While an indoor circuit breaker is closed, one roller on a 12 mm pin holds back all its opening force, pressing on the flat steel face of a latch with 6.2 kN, and with an estimated 12 kN as the latch catches. Counted from the inner face of the lever beside it, the latch covers 1 to 11 mm and a second roller on the same pin begins at 13.1 mm; the latch's face lies 13 mm from the pin's axis, and a full-complement needle bearing, 16 mm outside and 12 mm wide, carries the roller. At each of 10,000 openings the latch is thrown aside under full load and must roll off, not scrape; we build 800 breakers a year.

A narrow line of contact carries the whole load, so surface hardness decides the material. On 10 mm of latch, a 13 mm radius under 6.2 kN gives 0.418 x √(6,200 x 206,000 / (10 x 13)) = 1,310 MPa, and about 1,820 MPa at 12 kN. The roller is therefore turned from 16MnCr5, case-hardened and ground: a hard skin over a tough core.

The latch's face fixes the diameter at 26 mm. That leaves a 5 mm wall round the needle bearing, whose thin shell needs a stiff seat. The bore is 15.98 mm, a press fit of 0.02 mm.

The width is 12.7 mm. The roller stands 0.35 mm past the bearing at each end, so the roller's own faces run against its neighbours, with 0.2 mm of play on either side. Chamfers of 0.8 mm leave 11.1 mm of track for the latch's 10 mm.

The part in FreeCAD (millimetres):

```python
"""Trip roller. z = 0 is its end face on the lever's side, 0.2 from the lever's inner face."""

import FreeCAD as App
import Part
from FreeCAD import Vector

TIGHT = 0.02
PIN_D = 12
TRIP_ROLLER_D = 26
ROLLER_RIM = 0.35
TRIP_NEEDLES = (16, PIN_D, 12)

stock = 0
d = TRIP_ROLLER_D
bore = TRIP_NEEDLES[0] - TIGHT
width = TRIP_NEEDLES[2] + 2 * ROLLER_RIM
edge = 0.8 + stock

p = Part.makeCylinder(d / 2 + stock, width)
p = p.makeChamfer(edge, [e for e in p.Edges if isinstance(e.Curve, Part.Circle)])
p = p.cut(Part.makeCylinder(bore / 2 - stock, width + 2, Vector(0, 0, -1)))

result = p
Part.show(result)
```
